Please design the body of a grinder's work head; 300 a year, in coolant spray. Datums: base, front face, upright middle plane. Left and right are seen from the front.

- Spindle axis: 175 mm up.
- Slide: four M12, 260 x 76, centred 83 back; 16 mm dowels at 112 right/16 back and 112 left/150 back.
- On the axis, all 230 nominal: front flange, 24 deep; motor sleeve, from 50 to 140 back, drawn forward by eight M5 on 220 and clocked by a 4 mm dowel at the top of that circle; rear plate, 9 deep, seated 166 back. Each cover: twelve M6 on 250 and a 4 mm dowel.
- Coolant: G3/8 front and rear, 124 either side, 60 high, joined.
- Left: M20x1.5 power socket, 149 back, 108 high; G1/8 air, 11 back, near axis height.
- Right: M8 at 25 and 141 back, 76 high, and at 101 back, 175 high.
- Rear: junction box, two M4 54 apart.

Loads: 33.6 kN pulling the covers apart, 130 N m torque, 450 N m tilt.

The body must keep three round parts in line and stand firmly on the slide. Grey iron, sand cast, suits 300 a year and damps well. The mould parts on the upright middle plane.

One 230 mm bore serves flange, sleeve and plate, so it can be ground true in one set-up. A 10 mm web, from 40 to 50 mm back, gives the motor sleeve its stop, and its screws go in from the front.

The barrel is 270 mm outside. Its 20 mm wall leaves 7.5 mm of iron either side of the drilled M6 holes. Pulled by 33.6 kN, that ring of 15,700 mm² sees about 2 MPa, so stiffness and threads set the wall, not strength.

The foot is 306 mm wide to take the M12 holes outside a cored pocket, 184 x 110 mm, which saves about 8 kg and keeps 15 mm of wall round the bore. A milled flat seats the power socket's seal, and another the air fitting's. The coolant ways are drilled straight through.

The model, in build123d:

```python
"""Housing."""

import math
from collections import namedtuple
from dataclasses import dataclass
from build123d import *

Thread = namedtuple("Thread", "name d pitch core clear")
M4 = Thread("M4", 4, 0.7, 3.3, 4.5)
M5 = Thread("M5", 5, 0.8, 4.2, 5.5)
M6, M8, M12 = Thread("M6", 6, 1, 5, 6.6), Thread("M8", 8, 1.25, 6.8, 9), Thread("M12", 12, 1.75, 10.2, 13.5)
M20F = Thread("M20x1.5", 20, 1.5, 18.5, 21)
G18 = Thread("G1/8", 9.73, 0.907, 8.8, 10)
G38 = Thread("G3/8", 16.66, 1.337, 15.25, 17)
carbide_point, hss_point = 140, 118  # the mill's drills, and those of the jigs
run_out = 2  # pitches drilled below a blind thread
dowel_d, dowel_l, dowel_slip_d = 4, 12, 4.3  # the dowels only clock; the pilots centre
FRONT, REAR = -1, 1


@dataclass(frozen=True)
class Holes:
    """Like holes. Each place lies at a mouth, with its z out of the metal; with a thread, depth is the thread's."""
    places: list
    d: float
    depth: float
    thread: Thread = None
    sink: tuple = None
    through: bool = False
    reamed: bool = False
    point: float = carbide_point

    @property
    def drilled(self):
        return self.depth + (0 if self.through else run_out * self.thread.pitch if self.thread else 0.6 * self.reamed)

    @property
    def tip(self):
        return self.d / 2 * math.tan(math.radians(90 - self.point / 2))


def tapped(places, thread, depth, **more):
    return Holes(places, thread.core, depth, thread, **more)


def clearance(places, thread, depth, sink=None):
    return Holes(places, thread.clear, depth, sink=sink, through=True)


def spaced(count, first=0):
    return [first + k * 360 / count for k in range(count)]


def polar(d, angle, z=0):
    return Vector(d / 2 * math.cos(math.radians(angle)), d / 2 * math.sin(math.radians(angle)), z)


def facing(point, way):
    return Location(Plane(origin=point, z_dir=way))


def circle(d, angles, z, side):
    """Places on a pitch circle, in a face that looks to the FRONT or the REAR."""
    return [facing(polar(d, a, z), (0, 0, side)) for a in angles]


def radial(d, angles, z):
    return [facing(polar(d, a, z), polar(2, a)) for a in angles]


def steps(*lands):
    """A stepped outline from lands (diameter, from z, to z, chamfer in front, chamfer behind), front to rear."""
    return [point for d, z0, z1, c0, c1 in lands for point in ((d, z0, c0), (d, z1, c1))]


def chamfered(outside, inside):
    """The corners (diameter, z) of a turned piece's half section, with its chamfers cut."""
    ring, corners = outside + inside[::-1], []
    for before, (d, z, c), after in zip([ring[-1], *ring], ring, [*ring[1:], ring[0]]):
        for other in (before, after) if c else ():
            part = c / math.hypot((other[0] - d) / 2, other[1] - z)
            corners.append((d + (other[0] - d) * part, z + (other[1] - z) * part))
        if not c and (d, z) not in corners:
            corners.append((d, z))
    return corners


def half_section(outside, inside):
    with BuildSketch(Plane.XZ) as section:
        Polygon(*[(d / 2, z) for d, z in chamfered(outside, inside)][::-1], align=None)
    return section.sketch


UP = (Align.CENTER, Align.CENTER, Align.MIN)


def drill(*patterns):
    for holes in patterns:
        lands = [holes.sink] if holes.sink else []
        lands += [(holes.thread.d, holes.depth)] if holes.thread else []
        lands += [(holes.d, holes.drilled)] if not (holes.thread and holes.through) else []
        tops = [0, *(depth for _, depth in lands)]
        wall = steps(*[(d, -depth, -top, 0, 0) for (d, depth), top in zip(lands, tops)][::-1])
        tool = Solid.revolve(half_section(wall, steps((0, -holes.drilled - (0 if holes.through else holes.tip), 0, 0, 0))).face(), 360, Axis.Z)
        with Locations(*holes.places):
            add(tool, mode=Mode.SUBTRACT)


centre_h = 175
base_w, housing_l, housing_d = 306, 166, 270
side_h, shoulder_slope, shoulder_r, housing_edge = 129, 25, 10, 1
cover_pcd = 250
cover_angles = spaced(12, 15)
port_x, port_z = 124, 60
guard_y, guard_z, nozzle_y = 25, 76, 101
base_dowel_d, base_dowel_l, base_dowel_out, base_dowel_x, base_dowel_y = 16, 32, 12, 112, 16
y_web = 40
y_sleeve = 50
housing_axis = Location((0, 0, centre_h), (-90, 0, 0))


def in_housing(places):
    return [housing_axis * place for place in places]


pilot_d, web_bore = 230, 208
sleeve_pcd, sleeve_angles = 220, spaced(8, 22.5)
clock_angle, plate_clock_angle = 270, 262.5  # a dowel near the top clocks each cover
pocket_w, pocket_l, pocket_wall, pocket_r = 184, 110, 15, 8  # cored out of the foot
mount_x, mount_pitch = 130, 76
lead_z, lead_y, purge_y = 108, 149, 11  # ports in the left side
housing_front_taps = tapped(in_housing(circle(cover_pcd, cover_angles, 0, FRONT)), M6, 14)
housing_rear_taps = tapped(in_housing(circle(cover_pcd, cover_angles, housing_l, REAR)), M6, 14)
housing_front_dowel = Holes(in_housing(circle(cover_pcd, [clock_angle], 0, FRONT)), dowel_d, dowel_l / 2, reamed=True)
housing_rear_dowel = Holes(in_housing(circle(cover_pcd, [plate_clock_angle], housing_l, REAR)), dowel_d, dowel_l / 2, reamed=True)
web_holes = clearance(in_housing(circle(sleeve_pcd, sleeve_angles, y_web, FRONT)), M5, y_sleeve - y_web)
web_dowel = Holes(in_housing(circle(sleeve_pcd, [clock_angle], y_web, FRONT)), dowel_slip_d, y_sleeve - y_web, through=True)
front_ports = tapped([facing((s * port_x, 0, port_z), (0, -1, 0)) for s in (-1, 1)], G38, 13)
rear_ports = tapped([facing((s * port_x, housing_l, port_z), (0, 1, 0)) for s in (-1, 1)], G38, 13)
coolant_ways = Holes(front_ports.places, 14, housing_l, through=True)  # they feed the nozzles at the wheel
guard_taps = tapped([facing((base_w / 2, y, guard_z), (1, 0, 0)) for y in (guard_y, housing_l - guard_y)], M8, 14, point=hss_point)
nozzle_tap = tapped([facing((housing_d / 2, nozzle_y, centre_h), (1, 0, 0))], M8, 12, point=hss_point)
mount_taps = tapped([facing((s * mount_x, (housing_l + t * mount_pitch) / 2, 0), (0, 0, -1)) for s in (-1, 1) for t in (-1, 1)], M12, 26)
base_dowels = Holes([facing((base_dowel_x, base_dowel_y, 0), (0, 0, -1)), facing((-base_dowel_x, housing_l - base_dowel_y, 0), (0, 0, -1))],
                    base_dowel_d, base_dowel_l - base_dowel_out, reamed=True)
power_seat_depth, power_seat_w, power_seat_r = 2.5, 54, 10  # a milled flat for the socket's O-ring, open to the rear face
power_seat = Pos(power_seat_depth - base_w / 2, lead_y, lead_z)
power_seat_l = 2 * (housing_l - lead_y) + 2
power_port = tapped([facing(power_seat.position, (-1, 0, 0))], M20F, 14, point=hss_point)
power_way = Holes(power_port.places, M20F.core, 70, through=True)
box_pitch = 54
box_x = -72
box_z = 24
box_seat = Location((box_x, housing_l, box_z), (-90, 0, 0))
box_spots = [(s * box_pitch / 2, 0) for s in (-1, 1)]
box_taps = tapped([box_seat * Pos(x, y) for x, y in box_spots], M4, 10)
inlet_angle, inlet_seat_d, inlet_seat_w = 188, housing_d - 3, 44  # a flat for the fitting's seal
inlet_seat = housing_axis * Rot(0, 0, inlet_angle) * Pos(inlet_seat_d / 2)
purge_port = tapped(in_housing(radial(inlet_seat_d, [inlet_angle], purge_y)), G18, 9, point=hss_point)
purge_way = Holes(purge_port.places, 5, (inlet_seat_d - pilot_d) / 2 + 0.5, through=True)
housing_bore = steps((pilot_d, 0, y_web, 1, 0), (web_bore, y_web, y_sleeve, 0, 0), (pilot_d, y_sleeve, housing_l, 0, 1))


def housing_outline():
    shoulder_run = (centre_h - side_h) * math.tan(math.radians(shoulder_slope))
    with BuildSketch(Plane.XZ) as outline:
        Polygon((-base_w / 2, 0), (base_w / 2, 0), (base_w / 2, side_h), (base_w / 2 - shoulder_run, centre_h),
                (shoulder_run - base_w / 2, centre_h), (-base_w / 2, side_h), align=None)
        with Locations((0, centre_h)):
            Circle(housing_d / 2)
        fillet([v for v in outline.vertices() if 0 < v.Y < centre_h - 1], shoulder_r)
    return outline.sketch


def foot_pocket(below=0):
    with BuildPart() as pocket:
        with Locations((0, housing_l / 2, -below)):
            Box(pocket_w, pocket_l, centre_h + below, align=UP)
        with Locations(housing_axis):
            Cylinder(pilot_d / 2 + pocket_wall, housing_l, align=UP, mode=Mode.SUBTRACT)
        fillet(pocket.edges() - pocket.faces().sort_by(Axis.Z)[0].edges(), pocket_r)
    return pocket.part


def bore_outline(bore):
    """A bore with its two mouths chamfered, as the outline of the room inside it."""
    (d0, z0, c0), *middle, (d1, z1, c1) = bore
    return [(d0 + 2 * c0, z0, 0), (d0, z0 + c0, 0), *middle, (d1, z1 - c1, 0), (d1 + 2 * c1, z1, 0)]


with BuildPart() as housing:
    extrude(housing_outline(), housing_l, dir=(0, 1, 0))
    rims = [e for face in housing.faces().filter_by(Plane.XZ) for e in face.edges() if e.center().Z > 0]
    chamfer(rims, housing_edge)
    add(foot_pocket(), mode=Mode.SUBTRACT)
    with Locations(housing_axis):
        add(Solid.revolve(half_section(bore_outline(housing_bore), steps((0, 0, housing_l, 0, 0))).face(), 360, Axis.Z), mode=Mode.SUBTRACT)
    with Locations(inlet_seat):
        Box(housing_d - inlet_seat_d, inlet_seat_w, 2 * purge_y, align=(Align.MIN, Align.CENTER, Align.MIN), mode=Mode.SUBTRACT)
    with BuildSketch(Plane.XZ.offset(-housing_l)), Locations((power_seat.position.X - power_seat_r, lead_z)):
        SlotOverall(power_seat_w, 2 * power_seat_r, rotation=90)
    extrude(amount=power_seat_l, mode=Mode.SUBTRACT)
    drill(housing_front_taps, housing_rear_taps, housing_front_dowel, housing_rear_dowel, web_holes, web_dowel, box_taps)
    drill(front_ports, rear_ports, coolant_ways, guard_taps, nozzle_tap, mount_taps, base_dowels)
    drill(power_port, power_way, purge_port, purge_way)

result = housing.part
```
